This is the upright on the opening side of a glazed cabinet door, 446 mm high and 20 mm thick overall; it holds one edge of a 3 mm polycarbonate pane that begins 21.5 mm in from the door's edge, and joins the top and bottom bars at square corners through flat aluminium keys, 15 mm thick and 16.7 wide, inside the frame. A pull handle, 10 mm wide and with its grip 19 to 26 mm off the face, stands on its front face on two feet with M4 threads, 90 mm apart about mid-height and 14 mm in from the door's edge. The magnetic catch lets go at 20 N, but someone will drag the cart by the handle with 200 N; no screw may stand out on the back, which is wiped with disinfectant, and 800 are needed a year.

The frame has to be a hollow tube for the corner keys and a groove for the pane at once, all along its length. That is an extrusion in 6063, and 800 pieces use about 360 m a year, enough for a die.

The section is 30 mm wide with 2 mm walls. Its chamber of 17 x 16 mm takes the keys with little play. The groove is 9 mm deep and 3.4 wide, so the pane enters by 8.5 mm. Both ends are mitred at 45°, which closes the corners without caps. The anodised surface stands wiping.

For the handle, a 4.5 mm hole goes through the front wall at each foot, and an 8 mm hole through the back wall lets the screw's head pass. The head then bears on the inside of the front wall, 100 N each in a straight pull. But the catch lets the door swing open, and the cart is then dragged along the door's face: 100 N at each foot, 22.5 mm out, tips the foot about its edge, 5 mm from the screw, and pulls the screw with 450 N. That is about 50 MPa in an M4. It bends the front wall with about 0.6 N m at the hole, or 160 MPa even if only the 10 mm under the foot, less the hole, carried it; 6063-T6 yields at 170. So short screws do. Flat plugs can close the 8 mm holes.

The part in CadQuery (millimetres):

```python
"""Handle stile."""

import cadquery as cq

PANE_T = 3
DOOR_H = 446
DOOR_T = 20
DOOR_BAR = 30
DOOR_WALL = 2
DOOR_GROOVE = 9
HANDLE_L = 100
HANDLE_BAR = 10
HANDLE_WAY = 8
CLEAR = {3: 3.4, 4: 4.5, 5: 5.5, 6: 6.6, 8: 9}
BOTH = (-1, 1)

KEY_W, KEY_T = DOOR_BAR - DOOR_GROOVE - 2 * DOOR_WALL, DOOR_T - 2 * DOOR_WALL


def door_section(length):
    """x runs from the leaf's edge toward its pane."""
    groove, gap = DOOR_BAR - DOOR_GROOVE, PANE_T / 2 + 0.2
    bar = (
        cq.Workplane("XY")
        .polyline([(0, -DOOR_T / 2), (DOOR_BAR, -DOOR_T / 2), (DOOR_BAR, -gap), (groove, -gap), (groove, gap), (DOOR_BAR, gap), (DOOR_BAR, DOOR_T / 2), (0, DOOR_T / 2)])
        .close()
        .extrude(length / 2, both=True)
    )
    bar = bar.edges("|Z and >X").edges("<Y or >Y").fillet(0.8)
    bar = bar.edges("|Z and <X").fillet(3)
    key = cq.Workplane("XY").box(KEY_W, KEY_T, length).edges("|Z").fillet(0.4).translate((groove / 2, 0, 0))
    pockets = (
        cq.Workplane("XY")
        .pushPoints([(DOOR_BAR - DOOR_GROOVE / 2 - 1, s * 6) for s in BOTH])
        .rect(DOOR_GROOVE - 2, 4)
        .extrude(length / 2, both=True)
    )
    return bar.cut(key).cut(pockets)


def mitred(length):
    mitre = (
        cq.Workplane("XZ")
        .polyline([(0, -length / 2), (DOOR_BAR, DOOR_BAR - length / 2), (DOOR_BAR, length / 2 - DOOR_BAR), (0, length / 2)])
        .close()
        .extrude(DOOR_T, both=True)
    )
    return door_section(length).intersect(mitre)


HANDLE_IN = 14
HANDLE_SCREWS = [(HANDLE_IN, s * (HANDLE_L - HANDLE_BAR) / 2) for s in BOTH]

back = cq.Workplane("XZ", origin=(0, DOOR_T / 2, 0)).pushPoints(HANDLE_SCREWS)

result = (
    mitred(DOOR_H)
    .cut(back.circle(CLEAR[4] / 2).extrude(DOOR_T))
    .cut(back.circle(HANDLE_WAY / 2).extrude(DOOR_WALL))  # the heads pass the back wall
)
```
